- Left wall of the nose cage that holds and shields a quadcopter's flight camera.
- Datum: frame centre, x to the left, nose toward -y, z up from the ground.
- It stands on the floor plate at z 8 and carries the top plate at z 38.
- M3 screws come from below at (14.5, -71.9), reaching 5.5 mm in, and at (14.5, -63), reaching 4 mm in. One comes from above at (14.5, -64.5), 4 mm in.
- The camera is 19 mm wide, with its flank at x 9.5. It pivots on an M2 screw at y -67, z 22.5, and its flat back is 8.5 mm behind the pivot. The rim of its lens barrel reaches up to 13.7 mm ahead of the pivot as it tilts. Tilt: 0 to 40 degrees up, with an end stop both ways.
- A side panel slides down past it at x 17.7.
- Load: about 3 N from an action camera above, and nose-first crashes with no set force.
- 10,000 a year.

Crashes decide the material. 7075-T6 is the strongest common aluminium, and the features on both faces call for milling.

The plate is 6 mm thick, from x 11.5 to 17.5, so an M3 thread in its edge keeps 1.5 mm of metal on either side. A large window leaves a frame with an 8.4 mm front rail and a 3.5 mm rear post. The outside is milled back by 2 mm at mid-height.

The lens sets how far forward the front rail reaches. The barrel's rim comes to y -80.7. A 4 mm rail would end at -77.3, so the lens would stand 3.4 mm out and take the first knock from a branch or a pole. The front edge is therefore an arc of 14.7 mm radius about the pivot, which reaches y -81.7 and keeps 1 mm ahead of the rim at every tilt. Straight runs lead from it to the top and to the foot, where the front screw needs metal round it. An upright pole less than about 130 mm thick can still touch the lens, between the two walls of the cage, which are 23 mm apart.

The camera needs its support further in. A tongue reaches forward from the rear post into the window, from x 9.5 to 12. It touches the camera's flank, and the M2 screw head lies sunk in the window, where the sliding panel can't catch it.

Behind the camera, a lug stands 1.5 mm further in. Its upright face meets the camera's back at 0 degrees, and its slanted face meets it at 40.

The top and rear threads run through into the window. The front one is blind, drilled 7.5 mm deep and threaded for 6.5.

The model, in CadQuery:

```python
"""Left cage plate."""

import math
import cadquery as cq

BOTTOM_Z, BOTTOM_T = 6, 2
ARM_Z = BOTTOM_Z + BOTTOM_T
TOP_Z = 38
M2_HOLE = 2.2
INSIDE_R = 1.6
CAGE_IN, CAGE_OUT, CAGE_WAIST = 11.5, 17.5, 15.5
CAGE_X = (CAGE_IN + CAGE_OUT) / 2
CAGE_BACK = -57
CAGE_WAIST_Z = (17.5, 30.5)
CAMERA_W = 19
CAMERA_BACK = 8.5
TONGUE_IN, TONGUE_OUT, TONGUE_R = CAMERA_W / 2, 12, 3
CAGE_TOP_Y, CAGE_FRONT_Y, CAGE_REAR_Y = -64.5, -71.9, -63
CAGE_THREAD, CAGE_DRILL = 6.5, 7.5  # blind hole in the foot
CAGE_WINDOW_Z, CAGE_POST_Y = (12.5, 32.5), -60.5
PIVOT_Y, PIVOT_Z = -67, 22.5
TILT_RANGE, STOP_IN = 40, 8  # the camera's back meets a lug at either end of its tilt


def side(x, corners):
    """An outline on the plane at x from corners (y, z), or (y, z, radius) where they are rounded."""
    points, turns = [cq.Vector(*corner[:2]) for corner in corners], []
    for k, corner in enumerate(corners):
        here, radius = points[k], corner[2] if len(corner) > 2 else 0
        back, ahead = (points[k - 1] - here).normalized(), (points[(k + 1) % len(points)] - here).normalized()
        half = back.getAngle(ahead) / 2
        leg, rise = radius / math.tan(half), radius / math.sin(half) - radius
        turns.append((here + back * leg, here + (back + ahead).normalized() * rise, here + ahead * leg) if radius else (here,))
    start = turns[0][-1]
    sketch = cq.Workplane("YZ", origin=(x, 0, 0)).moveTo(start.x, start.y)
    for turn in turns[1:] + turns[:1]:
        sketch = sketch.lineTo(turn[0].x, turn[0].y)
        if len(turn) > 1:
            sketch = sketch.threePointArc((turn[1].x, turn[1].y), (turn[2].x, turn[2].y))
    return sketch.close()


CAGE_EDGE = [(-74.5, ARM_Z, 0.5), (CAGE_BACK, ARM_Z, 0.5), (CAGE_BACK, TOP_Z, 0.5), (-68.3, TOP_Z, 0.5),
             (-89.85, 28.46, 14.7)]  # this corner's arc runs round the pivot, 1 ahead of the lens barrel's rim
CAGE_TONGUE = [(CAGE_POST_Y, 16.5, INSIDE_R), (PIVOT_Y - TONGUE_R, 20.2, TONGUE_R), (PIVOT_Y - TONGUE_R, 24.8, TONGUE_R), (CAGE_POST_Y, 28.5, INSIDE_R)]
CAGE_WINDOW = [(-66.5, CAGE_WINDOW_Z[1], INSIDE_R), (-73.3, 25.3, INSIDE_R), (-73.3, 20.5, INSIDE_R), (-69.5, 16, INSIDE_R), (-69.5, CAGE_WINDOW_Z[0], INSIDE_R),
               (CAGE_POST_Y, CAGE_WINDOW_Z[0], INSIDE_R), *CAGE_TONGUE, (CAGE_POST_Y, CAGE_WINDOW_Z[1], INSIDE_R)]
CAGE_POCKET = [corner for corner in CAGE_WINDOW if corner not in CAGE_TONGUE]
CAGE_BOSS = [(CAGE_BACK, 16.5), (CAGE_POST_Y, 16.5), *CAGE_TONGUE[1:3], (CAGE_POST_Y, 28.5), (CAGE_BACK, 28.5)]
STOP_Y, STOP_Z = PIVOT_Y + CAMERA_BACK, PIVOT_Z - CAMERA_BACK * math.tan(math.radians(TILT_RANGE / 2))
CAGE_STOP = [CAGE_BOSS[0], (CAGE_BACK, STOP_Z + (CAGE_BACK - STOP_Y) / math.tan(math.radians(TILT_RANGE))), (STOP_Y, STOP_Z), (STOP_Y, CAGE_BOSS[0][1])]


def bore(y, z, diameter, depth):
    """A vertical cylinder in the middle of the plate, from z up, or down if depth is negative."""
    return cq.Workplane("XY", origin=(CAGE_X, y, z)).circle(diameter / 2).extrude(depth)


low, high = CAGE_WAIST_Z
ramp = CAGE_OUT - CAGE_WAIST
waist = (  # waist with 45 degree ramps
    cq.Workplane("XZ", origin=(0, -50, 0))
    .polyline([(CAGE_OUT, low - ramp), (CAGE_OUT, high + ramp), (CAGE_WAIST, high), (CAGE_WAIST, low)])
    .close()
    .extrude(35)
)

cage = (
    side(CAGE_IN, CAGE_EDGE).extrude(CAGE_OUT - CAGE_IN)
    .cut(side(CAGE_IN, CAGE_WINDOW).extrude(CAGE_OUT - CAGE_IN))
    .cut(waist)
    .cut(side(TONGUE_OUT, CAGE_POCKET).extrude(CAGE_OUT))  # the tongue lies sunk in the window
    .union(side(TONGUE_IN, CAGE_BOSS).extrude(CAGE_IN - TONGUE_IN))
    .union(side(STOP_IN, CAGE_STOP).extrude(TONGUE_IN - STOP_IN))
    .cut(cq.Workplane("YZ").center(PIVOT_Y, PIVOT_Z).circle(M2_HOLE / 2).extrude(CAGE_OUT))
    .cut(bore(CAGE_TOP_Y, TOP_Z, 3, -(TOP_Z - CAGE_WINDOW_Z[1] + 1)))
    .cut(bore(CAGE_REAR_Y, ARM_Z, 3, CAGE_WINDOW_Z[0] - ARM_Z + 1))
    .cut(bore(CAGE_FRONT_Y, ARM_Z, 3, CAGE_THREAD))
    .cut(bore(CAGE_FRONT_Y, ARM_Z, 2.5, CAGE_DRILL))
)

result = cage
```
